- The link between a robot's shoulder and elbow joints, whose axes are parallel and 425 mm apart.
- Each joint's housing offers a socket: Ø88 mm H7, 13.5 deep, its mouth chamfered to Ø89, Ø97 outside. The two mouths face each other on one axis, 285 mm apart.
- From each mouth: twenty Ø4.5 radial holes at 6.5 mm; two M4 cone-point screws at 5 mm, opposite each other; a slot for a Ø3 key, 90° from those and midway between two of the holes. Both slots lie on one line.
- Load: up to 50 Nm of bending from the payload, which must hardly move a tool 0.6 m beyond the elbow; 200 Nm in an emergency stop.
- A loop of bus wires, about 65 mm across, lies inside.
- The forearm folds past: stay within Ø115.
- 1,000 a year, indoors.

Stiffness sets the section. A 6061 tube of Ø90 with a 7 mm wall bends by 50,000 × 285 / (69,000 × 1.58 × 10⁶) = 0.13 mrad under the payload, or 0.11 mm at the tool, which is 0.81 m from the tube's middle. Its Ø76 bore takes the wire loop.

The link is straight and round, so I turn it from extruded tube and drill it in a jig. Each end has a spigot of Ø87.98, 13 mm long, with twenty M4 threads, a key pin's hole and two cone seats. The cone seats lie 0.4 mm nearer the shoulder than the screws, which therefore pull the joint tight.

The plain tube would meet the socket's chamfered mouth on a ring only 0.5 mm wide. A flange of Ø96, 3 mm thick, widens that ring to 3.5 mm and then tapers into the tube.

The weakest section is the spigot through its threads: 200,000 / 20,400, about 10 MPa in a stop.

CAD program (CadQuery, mm):

```python
"""Upper arm."""

import cadquery as cq

UPPER_ARM = 425
SHOULDER_STEP = 140  # the upper arm runs this far beside the base axis
GAP = 0.5  # running gap between two links
LEAD_IN = 0.4
LINK_FIT = 0.02
HEAD_FLAT = 0.5
DRAW_ANGLES, DRAW_SINK, DRAW_OFF = (90, 270), 5, 0.4  # a link's draw screws; their cone seats lie this much nearer the shoulder
KEY_D, KEY_LEN, KEY_OUT = 3, 6, 2  # the pin that clocks a spigot in its socket
FRONT = 69.5
BAND_D, BAND_W, BAND_T = 114, 10, 8.5
SPIGOT_D, SPIGOT_LEN = 88, 13
LINK_N, LINK_M, LINK_SCREW, LINK_IN = 20, 4, 10, 6.5
BRANCH = SHOULDER_STEP - FRONT - GAP
SOCKET_T = (BAND_D - 2 * BAND_T - SPIGOT_D) / 2
LINK_GRIP = SOCKET_T - HEAD_FLAT

ARM_D = 90
ARM_WALL = 7
ARM_FLANGE_D, ARM_FLANGE_T, ARM_FLARE = 96, 3, 6  # the shoulder at each end of the tube
ARM_LEN = UPPER_ARM - 2 * BRANCH


def spaced(count, start=0):
    return [start + k * 360 / count for k in range(count)]


def upper_arm_profile():
    """The half section, as (radius, z) points."""
    bore, spigot, nose = ARM_D / 2 - ARM_WALL, (SPIGOT_D - LINK_FIT) / 2, -SPIGOT_LEN
    end = [
        (bore, nose),
        (spigot - LEAD_IN, nose),
        (spigot, nose + LEAD_IN),
        (spigot, 0),
        (ARM_FLANGE_D / 2, 0),
        (ARM_FLANGE_D / 2, ARM_FLANGE_T),
        (ARM_D / 2, ARM_FLANGE_T + ARM_FLARE),
    ]
    return end + [(r, ARM_LEN - z) for r, z in end[::-1]]


def radial_drill(d, depth, above=0.2):
    """A drill along +X, this deep into the spigot's wall."""
    return (
        cq.Workplane("YZ", origin=(SPIGOT_D / 2 - depth, 0, 0))
        .circle(d / 2)
        .extrude(depth + above)
        .val()
    )


def cone_seat(d=2, depth=2.6, point=0.6, above=0.2):
    """A countersunk blind hole along +X, with the drill's point."""
    r = SPIGOT_D / 2
    return (
        cq.Workplane("XY")
        .polyline([
            (r + above, 0),
            (r + above, DRAW_SINK / 2 + above),
            (r - (DRAW_SINK - d) / 2, d / 2),
            (r - depth, d / 2),
            (r - depth - point, 0),
        ])
        .close()
        .revolve(360, (0, 0, 0), (1, 0, 0))
        .val()
    )


# each pattern: its tool, its angles and its distance from the shoulder
spigot_holes = [
    (radial_drill(LINK_M, LINK_SCREW - LINK_GRIP + 1.2), spaced(LINK_N, 180 / LINK_N), LINK_IN),  # link screws
    (radial_drill(KEY_D, KEY_LEN - KEY_OUT + 3), [0], BAND_W / 2),  # key pin
    (cone_seat(), DRAW_ANGLES, BAND_W / 2 - DRAW_OFF),  # cone seats
]

bits = [
    bit.moved(cq.Location((0, 0, z), (0, 0, 1), angle))
    for bit, angles, inset in spigot_holes
    for z in (-inset, ARM_LEN + inset)
    for angle in angles
]

arm = (
    cq.Workplane("XZ")
    .polyline(upper_arm_profile())
    .close()
    .revolve(360, (0, 0, 0), (0, 1, 0))
)

result = cq.Workplane(obj=arm.val().cut(*bits))
```
